Under each arm of a small drone sits a 3 mm LED that needs a clear cover, 400,000 a year, fitted by hand from below and removable with a fingernail. The datum is the centre of a flat seat, 33 x 10.6 mm with round ends, which rises toward the arm's tip at 9 degrees; the LED's dome stands 1.4 mm below it there. Two slots, 2.6 mm wide, go up into the arm from 13.5 to 15 mm on either side of the centre, and the outer wall of each ends in a ledge 6 mm above the seat.

Polycarbonate is clear and bends without cracking, so lens and snap hooks can be one moulding with no screw in sight. The lens is the lower part of a capsule with a 1 mm wall, about 32 mm long and up to 9.9 wide, inside the edge of its seat. It stands about 3 mm below the seat in the middle, clear of the LED, and sinks into the arm toward the outer end.

A hook at each end, 2.4 mm wide and 1 mm thick, reaches up through its slot and catches the ledge by 0.4 mm. Pushing it in strains the hook by 1.5 x 1 x 0.4 / 6² = 1.7 per cent, which polycarbonate takes. The tip is ramped to lead it in. The barb's back slopes too, by 0.3 mm, so a pull frees the lens instead of breaking it. A slide at each end of the mould forms the barb.

A plain capsule would give a fingernail no hold: its rim lies flat on the seat, and its sides slope inward below it. So the rim's outer edge has a notch at the end toward the arm's tip, 5 mm wide, 0.8 mm high and 0.9 mm deep, which the slide there forms. That height lets a nail about 0.5 mm thick in at a slant, and a deeper notch would cut into the hook's foot. The lens slopes inward by 0.7 mm over that height, so the notch alone would leave the nail only 0.2 mm to pull on. A lip under it, 4 mm wide and 0.8 mm thick, therefore runs out as far as the rim, and the nail gets the whole 0.9 mm. At the other end one of the drone's legs, 3 mm away, leaves no room for a finger.

CAD program (build123d, mm):

```python
"""Lamp lens, drawn in its place under an arm: x runs out along the arm from the drone's centre and z points up, so the centre of the seat is at (72, 0, -10.6)."""

import math
from build123d import *

LAMP_X, LAND_Z, LAND_SLOPE = 72, -10.6, 9
LAND = Plane(Pos(LAMP_X, 0, LAND_Z) * Rot(0, -LAND_SLOPE, 0))
LENS_R = 5
HOOK_X, HOOK_T, HOOK_W, HOOK_L, BARB = 15, 1, 2.4, 6, 0.35
RAMP = 0.3  # the backs of the barbs slope by this, so that a fingernail's pull frees the lens
NAIL_X, NAIL_L, NAIL_H = 16.1, 0.9, 0.8  # the fingernail's notch: its outer end from the seat's centre, depth and height
NAIL_LIP_W, NAIL_LIP_T = 4, 0.8  # the lip under the notch


def tan(angle):
    return math.tan(math.radians(angle))


def hook_z(end):
    """The height of the ledge that a lens hook catches on."""
    return LAND_Z + end * HOOK_X * tan(LAND_SLOPE) + HOOK_L


def lens_form(radius):
    """A capsule that sinks into the arm toward its outer end."""
    with BuildPart() as form:
        plane = Plane(LAND.location * Pos(0.5, 0, 1.8) * Rot(0, -5, 0) * Rot(90, 0, 0))
        with BuildSketch(plane):
            SlotCenterToCenter(23, 2 * radius)
            split(bisect_by=Plane.XZ, keep=Keep.BOTTOM)
        revolve(axis=Axis(plane.origin, plane.x_dir))
    return form.part


with BuildPart() as lens:
    add(lens_form(LENS_R))
    with Locations(LAND.location * Pos(NAIL_X, 0, -NAIL_H - NAIL_LIP_T)):  # the lip runs out as far as the rim
        Box(4, NAIL_LIP_W, LENS_R, align=(Align.MAX, Align.CENTER, Align.MIN))
    with Locations(LAND.location * Pos(NAIL_X - NAIL_L, 0, -NAIL_H)):  # the notch stops short of the hook
        Box(2, 2 * LENS_R, LENS_R, align=(Align.MIN, Align.CENTER, Align.MIN), mode=Mode.SUBTRACT)
    add(lens_form(LENS_R - 1), mode=Mode.SUBTRACT)
    split(bisect_by=LAND, keep=Keep.BOTTOM)
    for end in (-1, 1):  # snap hooks
        top = hook_z(end)
        hook = [(0, top - HOOK_L - 0.6), (0, top), (BARB + 0.1, top + RAMP), (BARB + 0.1, top + 0.6), (-0.3, top + 1.8), (-HOOK_T, top + 1.8), (-HOOK_T - 0.1, top - HOOK_L - 1.4)]
        with BuildSketch(Plane.XZ):
            Polygon(*[(LAMP_X + end * (HOOK_X - 0.05 + x), z) for x, z in hook][::end], align=None)
        extrude(amount=HOOK_W / 2, both=True)

result = lens.part
```
